The rear cover of a small camera head: it closes the case, holds the circuit board in place and lets the lead out. Sizes are from the lens axis, and depths from the board's rear face.

The case's rim is 8.4 behind the board, 26 wide and 28 high with 4 mm corners. The board is loose until this part presses it forward. It has holes at (7.5, 7.5) and (-7.5, -7.5), upper left and lower right as seen from behind, and the case has pilots for 2.2 mm tapping screws beyond them. In the middle a plug stands 6.3 off the board.

The lead is 3 mm and comes ready-made with a 5 x 2.8 plug that has to pass through. A slit rubber bush then grips it: 6.7 in diameter and 6 long, with a flange 8.5 x 1 on the inside. Visitors may tug the lead. It should be black and neat, as it is seen from behind. Two a year.

Pressing the board matters more than closing the seam. Two 6 mm bosses therefore reach forward 8.7 mm from the cover, 0.3 more than the rim's depth. The screws clamp the board first, and a 0.3 mm gap stays at the seam.

The plate is 2 mm thick with the case's outline. Each boss has a 2.5 mm hole right through for its screw, and a counterbore 4.6 wide and 1.5 deep takes most of the head.

For the lead there is a 6.5 mm bore, which passes the plug's 5.7 mm diagonal. It squeezes the 6.7 mm bush shut round the cable. A tapered gland, 13 to 10 mm and 4 long, makes room for the bush's full 6 mm. The bush's flange sits in a 1 mm recess on the inside, so a tug pulls it tighter against the plate.

Bosses on one face and a gland on the other make this a print: sintered PA12, dyed black.

The model, in build123d:

```python
"""Camera back. Its two bosses press the camera's board onto the seat in the case.

The origin is the pivot on which the camera tilts, 21 below the lens axis and 0.6 in front of the board's rear face.
X points forward, Y to the camera's left, Z up.
"""

from build123d import *

BOARD_T = 1.6
CASE = (20, 26, 28)
CASE_WALL = 2
CASE_CORNER = 4
CASE_BACK = -9  # from the pivot
LENS_Z = 21  # above the pivot
CAMERA_SEAT = 1
CAMERA_SCREW = 7.5
CAMERA_BOSS_D = 6
CAMERA_SCREW_SEAT = (4.6, 1.5)  # counterbore
BACK_GAP = 0.3  # left at the seam, so that the screws always clamp the board
GLAND = (13, 10, 4)  # diameter at root and tip, length
GLAND_BORE = 6.5  # passes the lead's 5 x 2.8 plug
GRIP = (6.7, 8.5, 1)  # rubber bush in it: diameter, and its flange's diameter and thickness
DOWN = (Align.CENTER, Align.CENTER, Align.MAX)
SIDES = (-1, 1)
CAMERA_SCREWS = [(side * CAMERA_SCREW, side * CAMERA_SCREW) for side in SIDES]


def across_camera(x):
    return Plane(origin=(x, 0, LENS_Z), x_dir=(0, 1, 0), z_dir=(1, 0, 0))


BACK_INSIDE = CASE_BACK - BACK_GAP
BACK_OUTSIDE = BACK_INSIDE - CASE_WALL

with BuildPart() as back:
    with BuildSketch(across_camera(BACK_INSIDE)):
        RectangleRounded(*CASE[1:], CASE_CORNER)
    extrude(amount=-CASE_WALL)
    with BuildSketch(across_camera(BACK_INSIDE)):
        with Locations(*CAMERA_SCREWS):
            Circle(CAMERA_BOSS_D / 2)
    extrude(amount=CAMERA_SEAT - BOARD_T - BACK_INSIDE)
    with Locations(across_camera(BACK_OUTSIDE).location):
        Cone(GLAND[1] / 2, GLAND[0] / 2, GLAND[2], align=DOWN)
    with Locations(across_camera(BACK_INSIDE).location):
        Hole(GLAND_BORE / 2, CASE[0])
        Hole(GRIP[1] / 2 + 0.2, GRIP[2])
        with Locations(*CAMERA_SCREWS):
            Hole(2.5 / 2, CASE[0])
    with BuildSketch(across_camera(BACK_OUTSIDE)):
        with Locations(*CAMERA_SCREWS):
            Circle(CAMERA_SCREW_SEAT[0] / 2)
    extrude(amount=CAMERA_SCREW_SEAT[1], mode=Mode.SUBTRACT)

result = back.part
```
